Rear end of a spindle motor, carrying bearing, encoder, fan and terminal box.

Datum: centre of the frame joint; z rearward, y up, x left seen from the front.

- Frame: bore 136 mm, round a shrunk-in core of 136.2 mm that ends at z = −6; M6 at (±37.5, ±65); 4 mm dowel at (26, −70), standing out 6.
- Bearing 62 x 16 from z = 22.5, sliding; 2.5 mm spring behind; 250 N radial, 250 N axial.
- Winding head 98 to 118 across, to z = 29.
- Encoder: 36 mm hub; floor z = 45, parts within radius 55; M3 at (11, ±36), (−38, ±28), (−50, ±5.5); 3 mm pegs (−43, ±7.5).
- Encoder cover: 136 across, z = 60, M4 on 127 circle, sponge inside.
- Fan housing: z = 91, M5 on 167 circle; air passes the corners. Both circles at 45°.
- Sides x = ±77.5: M4 at y = ±37.5, z = 10, 20; those at z = 10 take blanking screws, sunk 8 wide and 4 deep.
- Top y = 77.5: M5 at x = ±27, z = 12, 52; leads z = 19, 22 wide; cable z = 51.5, 10 wide.
- 2,000 yearly.

One piece has to hold a bearing true and also form two rooms, ducts and posts. Sand-cast iron gives that shape with a core, and it grows almost as the bearing does, so the 62.02 mm seat keeps its sliding fit when hot.

The bearing's hub is about 78 mm across and reaches into the winding head, 10 mm clear of it, which saves length. Behind the bearing the bore narrows to 37 mm: the step carries the spring, and the hole passes the encoder's hub.

The spigot is 136.1 mm. The core's 0.2 mm press opens the softer frame's bore to about 136.16 mm, so the spigot slides in with about 0.06 mm of play: it centres the bracket within 0.03 mm, and the tie screws hold it there. The spigot is 5.4 mm long and stops 0.6 mm short of the core, so the joint faces meet first.

The leads are already in place when the bracket goes on, so their way is a 22 mm slot open to the joint. Four slim posts, about 12 mm across where they leave the body, carry the fan housing and leave the corners to the air. A step 1.4 mm deep in the rim takes the cover's sponge.

CAD program (CadQuery, mm):

```python
"""Rear bracket, drawn from its joint with the frame. Stations, and names that end in _AT, count from the motor's flange face, 209 in front of that joint."""

import math
import cadquery as cq

PITCH = {3: 0.5, 4: 0.7, 5: 0.8, 6: 1, 8: 1.25}
CLEAR = {3: 3.4, 4: 4.5, 5: 5.5, 6: 6.6}
LEAD_IN = 0.5
DOWEL = (26, -70)
DOWEL_L = 14
DOWEL_IN = 8
DOWEL_HOLE = 4.2
TIE_X = 37.5
TIE_Y = 65
TIE_SINK_D = 11
CAST_DRAFT = 1.2
CAST_FILLET = 3
REAR_BEARING, REAR_BEARING_AT = (30, 62, 16), 231.5  # 6206, sliding
SEAT_PLAY = 0.02
WAVE_H = 2.5
FRAME_END_AT = 209
HALF = 77.5
PAD = 45
BOSS_IN = 28
BARREL_R = 73
REAR_TIES = [(sx * TIE_X, sy * TIE_Y) for sx in (1, -1) for sy in (1, -1)]
ROW = 37.5  # the rows of screws on each side lie this far over and under the axis
COVER_SCREWS_AT, COVER_SCREW_DEPTH = (71, 229), 12
SMALL_PLUG_AT, SMALL_PLUG_SINK_D, SMALL_PLUG_SINK = 219, 8, 4
CORE_AT, CORE_L = 63, 140
STATOR_D = 136
COVER_END_AT = 300
REAR_L = COVER_END_AT - FRAME_END_AT
REAR_CAST_HALF, REAR_BODY_L, REAR_WALL_IN = 81, 62, 71
REAR_ROOM_D, REAR_ROOM_L, REAR_HUB_D, REAR_HUB_Z, REAR_LIP_D = 130, 34, 78, 21, 37
REAR_SEAT_Z = REAR_BEARING_AT + REAR_BEARING[2] + WAVE_H - FRAME_END_AT
POCKET_D, POCKET_Z, RIM_D, RIM_Z = 112, 45, 137, 60
REAR_TIE_Z = 47
REAR_SPIGOT_H = FRAME_END_AT - CORE_AT - CORE_L - 0.6  # it shuts the core in, short by the tolerances of stack and frame
REAR_SPIGOT_D = STATOR_D + 0.1  # a close sliding fit in the stator's seat, which the shrunk-in core has opened to about 136.16
POST_PCD, POST_D, POST_FOOT_D, POST_FILLET, POST_DEPTH = 167, 14.5, 15.1, 2, 13
LEAD_AT, LEAD_HOLE, SIGNAL_AT, SIGNAL_HOLE = 228, 22, 260.5, 10  # the leads' way is a slot, open to the joint, so the bracket slides past them
BOARD_HOLES = [(-28, 38), (28, 38), (-36, -11), (36, -11)]
BOARD_TURN = 90  # its +X then points up, at the cable's hole
HEAD_SCREWS = [(-5.5, 50), (5.5, 50)]
HEAD_PEGS = [(-7.5, 43), (7.5, 43)]
PEG_D = 3
PEG_L = 3
ENCODER_SCREW_DEPTH = 6.5
RIM_PCD = 127
RIM_SCREW_DEPTH = 10
GROOVE_D = 119  # the gasket's step in the rim, inside the screws
GASKET_GAP = 1.4
FOOT_SCREWS, FOOT_SCREW_DEPTH = [(x, y) for x in (-27, 27) for y in (221, 261)], 13  # x, station
SIDES = [cq.Plane(origin=(s * HALF, 0, 0), xDir=(0, 0, -1), normal=(s, 0, 0)) for s in (1, -1)]
TOP = cq.Plane(origin=(0, HALF, 0), xDir=(1, 0, 0), normal=(0, 1, 0))  # its y points to the joint


def polar(r, angle):
    return r * math.cos(math.radians(angle)), r * math.sin(math.radians(angle))


def corners(pcd):
    return [polar(pcd / 2, a) for a in (45, 135, 225, 315)]


def turned(points):
    """A round piece from the (diameter, z) points of its half section."""
    return cq.Workplane("XZ").polyline([(d / 2, z) for d, z in points]).close().revolve(360, (0, 0, 0), (0, 1, 0))


def blind_hole(d, depth):
    """A hole for a thread, down from z = 0: at the major diameter, then the tap drill's run-out and point."""
    core = d - PITCH[d]
    end = depth + 2 * PITCH[d]
    return turned([(0, 0), (d, 0), (d, -depth), (core, -depth), (core, -end), (0, -end - 0.3 * core)])


def plain_hole(d, depth):
    """A blind hole, down from z = 0, with its lead-in and the drill's point."""
    return turned([(0, 0), (d + 2 * LEAD_IN, 0), (d, -LEAD_IN), (d, -depth), (0, -depth - 0.3 * d)])


def level(z):
    return cq.Workplane("XY", origin=(0, 0, z))


def drill(body, place, points, hole):
    """Cut the hole into the body at these points of the workplane."""
    tool = hole.val()
    return body.copyWorkplane(place).pushPoints(points).cutEach(lambda loc: tool.moved(loc), True)


def is_post_corner(edge):
    """Whether a post meets a pad or a boss at this upright edge."""
    x, y = abs(edge.Center().x), abs(edge.Center().y)
    return abs(min(x, y) - PAD) < 1e-3 and math.hypot(x, y) < BARREL_R


def is_barrel_corner(edge):
    """Whether a boss meets the barrel at this upright edge."""
    x, y = abs(edge.Center().x), abs(edge.Center().y)
    return abs(y - BOSS_IN) < 1e-3 and abs(math.hypot(x, y) - BARREL_R) < 1e-3


def rear_plate():
    """The section at the joint face, as cast, 1 thick: a barrel with pads, bosses and posts, between which the air passes."""
    plate = (
        cq.Workplane("XY")
        .circle(POCKET_D / 2)
        .extrude(1)
        .pushPoints([(0, (REAR_CAST_HALF - HALF) / 2)])
        .rect(2 * PAD, REAR_CAST_HALF + HALF)
        .extrude(1)
        .pushPoints([(0, (PAD + BOSS_IN) / 2), (0, -(PAD + BOSS_IN) / 2)])
        .rect(2 * REAR_CAST_HALF, PAD - BOSS_IN)
        .extrude(1)
    )
    for angle in (45, 135):
        plate = plate.union(cq.Workplane("XY").slot2D(POST_PCD + POST_FOOT_D, POST_FOOT_D, angle).extrude(1))
    return (
        plate.edges("|Z")
        .filter(is_post_corner)
        .fillet(POST_FILLET)
        .union(cq.Workplane("XY").circle(BARREL_R).extrude(1))
        .edges("|Z")
        .filter(is_barrel_corner)
        .fillet(CAST_FILLET)
    )


def rear_body():
    rise = math.tan(math.radians(CAST_DRAFT))
    foot, top = REAR_WALL_IN - rise * REAR_BODY_L, REAR_WALL_IN + rise * (REAR_L - REAR_BODY_L)
    between = (
        cq.Workplane("YZ")
        .polyline([(-foot, 0), (foot, 0), (top, REAR_L), (-top, REAR_L)])
        .close()
        .extrude(HALF, both=True)
    )
    walls = (
        cq.Workplane("XY")
        .center(0, (REAR_CAST_HALF - HALF) / 2)
        .rect(2 * PAD, REAR_CAST_HALF + HALF)
        .extrude(REAR_L, taper=CAST_DRAFT)
        .cut(between)
        .cut(cq.Workplane("XY").box(4 * HALF, 4 * HALF, REAR_BODY_L, centered=(True, True, False)))
    )
    posts = (
        level(REAR_BODY_L)
        .pushPoints(corners(POST_PCD))
        .circle(POST_D / 2 - rise * REAR_BODY_L)
        .extrude(REAR_L - REAR_BODY_L, taper=CAST_DRAFT)
    )
    return (
        rear_plate()
        .faces("<Z")
        .wires()
        .toPending()
        .extrude(REAR_BODY_L, combine=False, taper=CAST_DRAFT)
        .union(walls)
        .union(posts)
    )


def rear_room():
    """The cast pocket for the winding head, round the bearing's hub."""
    rise = math.tan(math.radians(1.5))
    room = turned([(0, -REAR_SPIGOT_H), (REAR_ROOM_D, -REAR_SPIGOT_H),
                   (REAR_ROOM_D - 2 * rise * (REAR_ROOM_L + REAR_SPIGOT_H), REAR_ROOM_L), (REAR_HUB_D, REAR_ROOM_L),
                   (REAR_HUB_D - 2 * rise * (REAR_ROOM_L - REAR_HUB_Z), REAR_HUB_Z), (0, REAR_HUB_Z)])
    return room.faces(">Z").edges().fillet(CAST_FILLET)


def turn_board(points):
    return [polar(math.hypot(x, y), math.degrees(math.atan2(y, x)) + BOARD_TURN) for x, y in points]


seat = REAR_BEARING[1] + SEAT_PLAY
spigot = cq.Workplane("XY").circle(REAR_SPIGOT_D / 2).extrude(-REAR_SPIGOT_H).faces("<Z").chamfer(LEAD_IN)
bore = [(0, REAR_HUB_Z), (seat + 2 * LEAD_IN, REAR_HUB_Z), (seat, REAR_HUB_Z + LEAD_IN), (seat, REAR_SEAT_Z), (REAR_LIP_D, REAR_SEAT_Z), (REAR_LIP_D, POCKET_Z),
        (POCKET_D, POCKET_Z), (POCKET_D, RIM_Z - GASKET_GAP), (GROOVE_D, RIM_Z - GASKET_GAP), (GROOVE_D, RIM_Z), (RIM_D, RIM_Z), (RIM_D, REAR_BODY_L), (0, REAR_BODY_L)]
bracket = (
    rear_body()
    .intersect(cq.Workplane("XY").box(2 * HALF, 2 * HALF, REAR_L, centered=(True, True, False)))
    .union(spigot)
    .cut(rear_room())
    .cut(turned(bore))
    .copyWorkplane(level(REAR_BODY_L))
    .pushPoints(REAR_TIES)
    .cboreHole(CLEAR[6], TIE_SINK_D, REAR_BODY_L - REAR_TIE_Z)
)
bracket = drill(bracket, level(REAR_L), corners(POST_PCD), blind_hole(5, POST_DEPTH))
bracket = drill(bracket, level(RIM_Z), corners(RIM_PCD), blind_hole(4, RIM_SCREW_DEPTH))
bracket = drill(bracket, level(POCKET_Z), turn_board(BOARD_HOLES + HEAD_SCREWS), blind_hole(3, ENCODER_SCREW_DEPTH))

for side in SIDES:
    face = cq.Workplane(side)
    cover_screws = [(FRAME_END_AT - COVER_SCREWS_AT[1], y) for y in (ROW, -ROW)]
    small_plugs = [(FRAME_END_AT - SMALL_PLUG_AT, y) for y in (ROW, -ROW)]
    bracket = drill(bracket, face, cover_screws, blind_hole(4, COVER_SCREW_DEPTH))
    bracket = (
        bracket.copyWorkplane(face)
        .pushPoints(small_plugs)
        .circle(SMALL_PLUG_SINK_D / 2)
        .cutBlind(-SMALL_PLUG_SINK)
    )
    bracket = drill(bracket, face, small_plugs, blind_hole(4, COVER_SCREW_DEPTH))

bracket = drill(bracket, cq.Workplane(TOP), [(x, FRAME_END_AT - at) for x, at in FOOT_SCREWS], blind_hole(5, FOOT_SCREW_DEPTH))
bracket = (
    bracket.copyWorkplane(cq.Workplane(TOP))
    .pushPoints([(0, FRAME_END_AT - SIGNAL_AT)])
    .circle(SIGNAL_HOLE / 2)
    .cutBlind(-(HALF - POCKET_D / 2 + 1))
)
bracket = (
    bracket.copyWorkplane(cq.Workplane(TOP))
    .pushPoints([(0, 0)])
    .slot2D(2 * (LEAD_AT - FRAME_END_AT) + LEAD_HOLE, LEAD_HOLE, 90)
    .cutBlind(POCKET_D / 2 - HALF)
)
bracket = drill(bracket, level(POCKET_Z), turn_board(HEAD_PEGS), plain_hole(PEG_D, PEG_L + 1))
bracket = bracket.cut(
    plain_hole(DOWEL_HOLE, DOWEL_L - DOWEL_IN + 1).rotate((0, 0, 0), (1, 0, 0), 180).translate((*DOWEL, 0))
)

result = bracket
```
